The lower end of a 3 mm push rod, with 5 mm of M3 thread, comes out under a boxing figure's boot, and needs an adjustable foot, 400 a year. The flat, hardened tab that it must press is 17.3 mm below the rod's end at rest, and the boot's sole is 9.7 mm above that end. The rod moves down 2.3 mm with about 7 N, and the free gap above the tab has to be set to 0.3 mm by hand, with the figure in place and no room for a spanner.

The gap decides how soon the latch trips, so the foot has to be its own adjuster. I turn a sleeve from brass bar, 6 mm across and 21 mm long. With 4 mm on the rod's thread it reaches 17 mm below the rod's end, which leaves the 0.3 mm.

M3 has a pitch of 0.5 mm, so the whole gap is just over half a turn. The thread is 6 mm deep, so the rod's 5 mm can go in fully. From the 0.3 mm gap the sleeve can thus be screwed up by 1 mm, or two turns, which opens a gap that starts too small. A sleeve of 22 mm would have all 5 mm on the thread at that gap, and no travel at all to open it; its foot would have to be filed. The top of mine is 5.7 mm below the sole at the 0.3 mm gap, and still 4.7 mm when it is screwed right up.

Three grooves near the foot, 1 mm wide and 0.5 mm deep, give fingertips a hold. The foot is faced flat, since the tab slides a little under it, and brass on hardened steel does that without seizing. A locking compound holds the setting.

The part in CadQuery (millimetres):

```python
"""Release sleeve. z runs up from the middle of its foot; at the 0.3 mm gap the rod's end is at z = 17."""

import cadquery as cq

ROD_D = 3
ROD_THREAD = 5
RELEASE_SLEEVE = (6, 21)  # at the 0.3 mm gap it can still be screwed up by 1 mm


def bore(z, d, depth, point=True):
    """A drilled hole, with the drill's point beyond its depth."""
    return (
        cq.Workplane("XZ", origin=(0, 0, z))
        .polyline([(0, 0), (d / 2, 0), (d / 2, -depth), (0, -depth - 0.3 * d * point)])
        .close()
        .revolve(360, (0, 0), (0, 1))
    )


def grooves(d, width, starts):
    """The room of grooves, turned down to d."""
    rings = cq.Workplane("XY")
    for z in starts:
        rings = rings.add(cq.Workplane("XY", origin=(0, 0, z)).circle(d / 2 + 10).circle(d / 2).extrude(width))
    return rings.combine()


LEAD = 0.4
PITCH = 0.5
GRIP_RINGS, GRIP_RING = (2, 4, 6), (1, 0.5)  # finger grooves of the release sleeve: places; width and depth

diameter, length = RELEASE_SLEEVE
tap_depth = ROD_THREAD + 1

result = (
    cq.Workplane("XY")
    .circle(diameter / 2)
    .extrude(length)
    .faces("<Z or >Z")
    .edges()
    .chamfer(LEAD)
    .cut(grooves(diameter - 2 * GRIP_RING[1], GRIP_RING[0], GRIP_RINGS))
    .cut(bore(length, ROD_D - PITCH, tap_depth + 3 * PITCH))
    # threads are plain, at their major diameter
    .cut(bore(length, ROD_D, tap_depth, point=False))
)
```
